The end of a toy robot's hip shaft, with its 7 mm retaining clip, shows in a pocket on the outside of the right thigh; this piece closes the pocket, completes the thigh's shape and must come off for repair. From the shaft's axis and the leg's seam plane, the pocket runs from 8 mm below to 7.4 mm above, right across the thigh, with a 1.4 mm floor whose face is 3.1 mm out; the shaft ends 6.8 mm out and the thigh's rounded skin, 27.8 mm from front to back, reaches 11.6 mm. Two tubes of 2.4 mm bore stand on the floor 9.5 mm ahead of the axis, 3.7 mm below and 2.7 mm above it, and an opening at the pocket's lower edge, 2.3 mm high, runs from 6.3 mm ahead to 0.3 mm behind. Only fingers load it, and 200,000 are needed a year.

A cover that is seldom removed but must not fall off calls for a snap rather than a screw. ABS has the give for one, and moulding forms it with the skin.

The shell is about 1.4 mm thick, continues the thigh's surface and fills the pocket with a gap of 0.1 mm at the floor, which the draft of both pieces opens to 0.4 mm at the skin. It clears the shaft's end by more than 2 mm. Two 2.3 mm pegs slide into the tubes and set its place, so the catch only has to hold.

The catch is 6 mm wide and 1.2 mm thick. It passes the opening in the floor and hooks 0.5 mm under its edge, with 0.1 mm of play. Its free length is about 8 mm, so the strain on snapping in is 1.5 × 1.2 × 0.5 / 8² = 1.4 %, which ABS stands for the few times it is opened. It widens toward its root by 3° a side, where the mould's halves shut. A thin blade in the lower seam pushes it free.

The part in build123d (millimetres):

```python
"""Right hip cover. X runs from toe to heel, Y up from the ground, and outward is -Z in the result.
The leg's seam is the plane XY, and the hip shaft's axis passes through X 12, Y 95."""

import functools
import math
from itertools import accumulate, pairwise
from typing import NamedTuple
from build123d import *

FRONT = OUTER = UP = 1
REAR = INNER = DOWN = -1


class Form(NamedTuple):
    """A smooth body. A rib runs on the seam from (x, y) to (x, y), and stands so high above and so deep below it.
    full: 0.55 is a quarter ellipse, 0.9 nearly square (start and end of a rib above, then below);
    prow: the slope of a crease along the upper crest; tips: how much thicker its end walls are;
    inner: the ribs of its room, where they are drawn by hand."""
    ribs: tuple
    full: tuple
    prow: float = 0
    tips: float = 1
    inner: tuple = ()


def stacked(*rows):
    """Level ribs from rows of (y, from x, to x, above, below)."""
    return tuple((start, y, end, y, up, down) for y, start, end, up, down in rows)


def oblong(x0, x1, y0, y1):
    return [(x0, y0), (x1, y0), (x1, y1), (x0, y1)]


WALL = 1.4
STOUT_RIB = 1.2
DRAFT = 1
LEAN = 1.5
FINE = 0.05
SHUT_LEAN = 3
PLAY = 0.1
PEG = 2.4
RING_BORE = 8
RING_CORD = 1.5
THIGH = Form(stacked((78, -5.8, 19.5, 10.2, 11.3), (84, -6.6, 20.3, 11.2, 11.9), (96, -7, 20.8, 11.6, 11.9), (101, -4.8, 19.3, 9.6, 9.2), (104.6, 0.5, 16.5, 6.5, 4.8), (106.6, 5.5, 13, 3.4, 2.6)), (0.75, 0.75, 0.94, 0.86))
COVER_Z, COVER_SEAT, COVER_PEGS = (87, 102.4), 3.1, [(2.5, 91.3), (2.5, 97.7)]
CATCH_SPAN, CATCH_THICK, CATCH_BARB, CATCH_CREST = (6, 12), 1.2, 0.5, COVER_SEAT - WALL - PLAY


def slope(angle):
    return math.tan(math.radians(angle))


@functools.cache
def course(ribs):
    """Ribs at fine, even steps on curves that never overshoot the given ones."""
    steps = [max(math.dist(p[:2], q[:2]), math.dist(p[2:4], q[2:4]), abs(p[4] - q[4]), abs(p[5] - q[5])) for p, q in pairwise(ribs)]
    rates = [[(v - u) / h for u, v in zip(p, q)] for (p, q), h in zip(pairwise(ribs), steps)]
    slopes = [rates[0], *([2 * u * v / (u + v) if u * v > 0 else 0 for u, v in zip(p, q)] for p, q in pairwise(rates)), rates[-1]]
    fine = []
    for k, h in enumerate(steps):
        for t in (n / round(h / FINE) for n in range(round(h / FINE))):
            fine.append([(1 + 2 * t) * (1 - t) ** 2 * a + t * (1 - t) ** 2 * h * p + t * t * (3 - 2 * t) * b + t * t * (t - 1) * h * q for a, b, p, q in zip(*ribs[k:k + 2], *slopes[k:k + 2])])
    return [*fine, ribs[-1]]


def seen_from(rib, x, y):
    """A point on the seam, measured from a rib's start: along the rib, and square to it."""
    dx, dy, long = rib[2] - rib[0], rib[3] - rib[1], math.dist(rib[:2], rib[2:4])
    return ((x - rib[0]) * dx + (y - rib[1]) * dy) / long, ((y - rib[1]) * dx - (x - rib[0]) * dy) / long


def apart(rib, other):
    return seen_from(rib, (other[0] + other[2]) / 2, (other[1] + other[3]) / 2)[1]


def rolled(grow, rail):
    """Where a ball of that radius stops, outside or inside a rail of (outward, aside) points."""
    sign = math.copysign(1, grow)
    return sign * max(sign * out + math.sqrt(max(grow ** 2 - aside ** 2, 0)) for out, aside in rail if abs(aside) <= abs(grow) + 0.0001)


def arches(form, side, grow, sunk):
    """A form's sections, closer toward its ends. Each is two curves, from the ends of a rib to the crest."""
    ribs = form.ribs
    if form.inner and grow < 0:
        ribs, grow = tuple(tuple(a + (a - b) * grow / WALL for a, b in zip(*both_ribs)) for both_ribs in zip(ribs, form.inner)), 0
    fine, trim, reach = course(ribs), max(-grow, 0) * form.tips, round(12 * abs(grow) / FINE)
    first = next(k for k, rib in enumerate(fine) if abs(apart(fine[0], rib)) >= trim)
    last = next(k for k in range(len(fine) - 1, 0, -1) if abs(apart(fine[-1], fine[k])) >= trim)
    count, column, sections = 3 * len(ribs) + 3 if form.inner else min(3 * len(ribs) - 2, max(21, 2 * len(ribs))), 4 + (side == DOWN), []
    for place in (-math.cos(math.pi * n / (count - 1)) for n in range(count)):
        k = round(first + (last - first) * (place + 1) / 2)
        rib, near = fine[k], fine[max(k - reach, 0):k + reach + 1]
        start, across = Vector(*rib[:2]), (Vector(*rib[2:4]) - Vector(*rib[:2])).normalized()
        along = Vector(-across.Y, across.X) * math.copysign(1, apart(fine[0], fine[5]))
        feet = [start + across * rolled(way * grow, (seen_from(rib, *other[i:i + 2]) for other in near)) for i, way in ((0, -1), (2, 1))]
        high = rolled(grow, ((other[column], apart(rib, other)) for other in near))
        shift, up, crest = along * max(grow, 0) * place ** 5, Vector(0, 0, side) - along * slope(LEAN) * place * (sunk > 0), (feet[0] + feet[1]) / 2
        sections.append([])
        for foot, full in zip(feet, form.full[:2] if side == UP else form.full[2:]):
            half, rise = crest - foot, full * (high + sunk)
            poles = [(foot, -sunk), (foot + half.normalized() * slope(LEAN) * rise, rise - sunk), (crest - half * full, high - form.prow * (side == UP) * full * half.length), (crest, high)]
            sections[-1].append(Edge.make_bezier(*(p + shift + up * h for p, h in poles)))
    return sections


@functools.cache
def lofted(form, side, grow, floor):
    """One half of a form, lofted through its ribs and grown all round, with a little to trim off underneath."""
    return Solid.make_loft([Wire([a, b.reversed(), Edge.make_line(b @ 0, a @ 0)]) for a, b in arches(form, side, grow, floor + 0.2)])


@functools.cache
def body(form, side, grow=0, floor=0):
    """One half of a form, grown all round. It stands on the seam, or floor beyond it."""
    return beyond(lofted(form, side, grow, floor), side, -floor)


def beyond(shape, side, level=0):
    """What lies beyond a level, counted from the seam toward the side."""
    return max(shape.split(Plane.XY.offset(side * level), Keep.ALL), key=lambda part: max(side * (edge @ 0.5).Z for edge in part.edges()))


def height(shape, side, x, y):
    """How far a shape stands from the seam at that place."""
    return max((side * p.Z for p, _ in shape.find_intersection_points(Axis((x, y, 0), (0, 0, 1)))), default=0)


def prism(outline, side=UP, low=-4, high=46, draft=DRAFT, grow=0, level=0, on=None, rise=0, bevel=0):
    """An outline, true at level, drawn along the pull; it narrows by the draft, or widens if that is negative.
    "on" is the shape that it meets: with a bevel."""
    marked = [(q, isinstance(p, tuple)) for p in outline for q in (p if isinstance(p, list) else [p])]
    points, corners = [Vector(*q) for q, _ in marked], [k for k, (_, corner) in enumerate(marked) if corner]
    runs = [[k % len(points) for k in range(i, j + 1)] for i, j in pairwise([*corners, corners[0] + len(points)])]
    turn = math.copysign(1, sum(p.cross(q).Z for p, q in pairwise(points + points[:1])))
    normals = [Vector((q - p).Y, -(q - p).X).normalized() * turn for p, q in pairwise(points + points[:1])]
    blunt = [1 + normals[k - 1].dot(n) for k, n in enumerate(normals)]
    mitres = [(normals[k - 1] + n) / max(blunt[k], 0.3) for k, n in enumerate(normals)]
    levels = [height(on, side, p.X, p.Y) if on else level for p in points]
    level = sum(levels) / len(levels)

    def ring(offset, heights):
        return [p + m * (grow + offset - slope(draft) * (h - level)) + Vector(0, 0, side * h) for p, m, h in zip(points, mitres, heights)]

    def wire(offset, heights):
        spots = ring(offset, heights)
        lengths = lambda run: [0, *accumulate((points[i] - points[j]).length for i, j in pairwise(run))]
        return Wire([Edge.make_spline([spots[k] for k in run], parameters=lengths(run)) if len(run) > 2 else Edge.make_line(*(spots[k] for k in run)) for run in runs])

    if not bevel and len(corners) == len(points) and min(blunt) >= 0.3:  # all its faces are flat
        under, over = ring(0, [low] * len(points)), ring(0, [high] * len(points))
        sides = [(under[k - 1], under[k], over[k], over[k - 1]) for k in corners]
        return Solid(Shell([Face(Wire.make_polygon(spots)) for spots in (under, over, *sides)]))
    flanks = [wire(bevel, [h - 1 for h in levels]), wire(-bevel, [h + rise + 1.5 for h in levels])] if bevel else []
    return Solid.make_loft([wire(bevel, [low] * len(points)), *flanks, wire(-bevel, [high] * len(points))], ruled=True)


def spun(profile, at=(0, 0), side=UP):
    """A profile of (radius, height) turned about the pull."""
    return Pos(*at) * Solid.revolve(Face(Wire.make_polygon([(r, 0, side * h) for r, h in profile])), 360, Axis.Z)


@functools.cache
def catch_wedge(low):
    """The catch widens toward its root."""
    return prism(oblong(*CATCH_SPAN, COVER_Z[0] - 4, COVER_Z[0] + 2), OUTER, low, 20, draft=-SHUT_LEAN, level=COVER_SEAT)


def make_left_hip_cover():
    """Two pegs guide it, and a catch at its lower edge snaps under the pocket's floor. A blade in the seam frees it, and bares the hip shaft's end."""
    r, tip, edge = PEG / 2 - PLAY / 2, COVER_SEAT + 0.5, COVER_Z[0] + PLAY
    face, crest = lambda h: edge + slope(DRAFT) * (h - COVER_SEAT), COVER_Z[0] - CATCH_BARB
    with BuildPart() as cover:
        add(body(THIGH, OUTER) & prism(oblong(-15, 30, *COVER_Z), OUTER, COVER_SEAT + PLAY, 20, grow=-PLAY, level=COVER_SEAT))
        room = body(THIGH, OUTER, -WALL, WALL) & prism(oblong(-15, 30, COVER_Z[0] - WALL, COVER_Z[1] - STOUT_RIB), OUTER, level=COVER_SEAT)
        add(room.cut(*(spun([(0, tip), (r - 0.3, tip), (r, tip + 0.3), (r, 20), (0, 20)], at) for at in COVER_PEGS)), mode=Mode.SUBTRACT)
        root = height(body(THIGH, OUTER), OUTER, CATCH_SPAN[1], edge) - WALL / 2
        with BuildSketch(Plane.YZ):
            Polygon((face(root), root), (face(CATCH_CREST), CATCH_CREST), (crest, CATCH_CREST), (crest, CATCH_CREST - 0.5), (edge + 0.2, -0.4), (edge + CATCH_THICK, -0.4), (face(root) + CATCH_THICK + 0.05, root), align=None)
        add(extrude(amount=2 * CATCH_SPAN[1], mode=Mode.PRIVATE) & catch_wedge(-1))
    return cover.part


def make_friction_ring():
    with BuildPart() as ring:
        Torus((RING_BORE + RING_CORD) / 2, RING_CORD / 2)
    return ring.part


ring = make_friction_ring()
part = make_left_hip_cover()

with BuildPart() as piece:
    add(part.mirror(Plane.XY))

result = piece.part
```
